Thumb piece for the sliding latch on a pool robot's filter lid. Wet fingers push it 5 mm away from the deck to free the lid; a spring returns it.

Datum: the deck-side edge of the lid's recess, on its centreline, at the recess floor (mm).
- The recess is 55.2 wide and open-ended away from the deck. The thumb piece slides on its floor.
- Two slots through the 3 mm lid, tapering from 7.3 wide at the deck end to 7.0 at the far end, are centred 15 to each side. They let a member centred 11.6 from the datum edge move the 5 mm.
- Below the lid a separate bolt hangs from this piece. Its mating face is 9.5 under the recess floor and it is 2 thick, with 3.2 holes at those two positions for 2.9 × 9.5 thread-forming screws from below.
- Spring force: 5 N shut, 11 N drawn.

It lives in chlorinated water and sun, and 80,000 are needed a year.

The piece slides on plastic thousands of times without grease, so it is moulded in acetal, which runs dry or wet against the lid. Sun makes plain acetal chalky and brittle, so it must be a UV-stabilised grade.

It is a plate 54 mm wide and 31 mm long, leaving 0.6 mm at each side of the recess. The top falls from 6.3 mm thick at the deck end to 4.7 at the far end. A dish, open toward the deck, lets the thumb slide in and push against the far wall, so 11 N needs no pinch grip. About 2 mm of floor remains under the dish.

Two 6.8 mm posts reach down through the slots to the bolt's mating face. They guide the slide, with 0.2 mm to each side when shut and 0.16 when drawn, and take the screws. The pilot holes are 9.7 mm deep, so a screw has 7.5 mm of thread past the bolt and doesn't break into the dish. Dish and posts both lie along the opening direction, so the tool needs no slides.

The part in CadQuery (millimetres):

```python
"""Lid latch, in the robot's axes: x away from the deck, z up. The brief's datum is at (60.4, 0, 266)."""

import math
import cadquery as cq

DRAFT, FINE = 1, 0.6  # on walls; on ribs, bosses and deep cores
PILOT = {2.9: 2.3, 3.5: 2.8, 4.2: 3.4}  # thread-forming screws
BOSS = {2.9: 6.5, 3.5: 8, 4.2: 9}
LAND_Z = 266
CATCH_BACK = 61
CATCH_FRONT = 92
CATCH_HALF = 27
CATCH_SCREWS = [(72, -15), (72, 15)]
BOLT_FLOOR = LAND_Z - 9.5


def lean(length, draft=FINE):
    return abs(length) * math.tan(math.radians(draft))


shape = (
    cq.Sketch()
    .rect(CATCH_FRONT - CATCH_BACK, 2 * CATCH_HALF)
    .vertices("<X")
    .fillet(2)
    .reset()
    .vertices(">X")
    .fillet(9)
)
latch = (
    cq.Workplane("XY", origin=((CATCH_BACK + CATCH_FRONT) / 2, 0, LAND_Z + 0.15))
    .placeSketch(shape)
    .extrude(8 - 0.15, taper=DRAFT)
)

# the sloping top
slope = (
    cq.Workplane("XZ")
    .polyline([
        (CATCH_BACK - 1, 280),
        (CATCH_BACK - 1, LAND_Z + 6.5),
        (CATCH_FRONT + 1, LAND_Z + 4.8),
        (CATCH_FRONT + 1, 280),
    ])
    .close()
    .extrude(30, both=True)
)
latch = latch.cut(slope)

# the thumb's dish, open toward the deck
dish_back, dish_front = CATCH_BACK - 8, CATCH_FRONT - 2
dish_shape = (
    cq.Sketch()
    .rect(dish_front - dish_back, 2 * (CATCH_HALF - 2))
    .vertices(">X")
    .fillet(7)
)
dish = (
    cq.Workplane("XY", origin=((dish_back + dish_front) / 2, 0, LAND_Z + 7))
    .placeSketch(dish_shape)
    .extrude(-(7 - 2.2), taper=20)
)
latch = latch.cut(dish)

bosses = (
    cq.Workplane("XY", origin=(0, 0, LAND_Z + 1))
    .pushPoints(CATCH_SCREWS)
    .circle((BOSS[2.9] + 0.3) / 2)
    .extrude(BOLT_FLOOR - (LAND_Z + 1), taper=FINE)
)
latch = latch.union(bosses)

# Holes for thread-forming screws, at their size halfway down.
pilot_depth = LAND_Z + 0.2 - BOLT_FLOOR
pilots = (
    cq.Workplane("XY", origin=(0, 0, BOLT_FLOOR))
    .pushPoints(CATCH_SCREWS)
    .circle((PILOT[2.9] + lean(pilot_depth)) / 2)
    .extrude(pilot_depth, taper=FINE)
)
latch = latch.cut(pilots)

result = latch
```
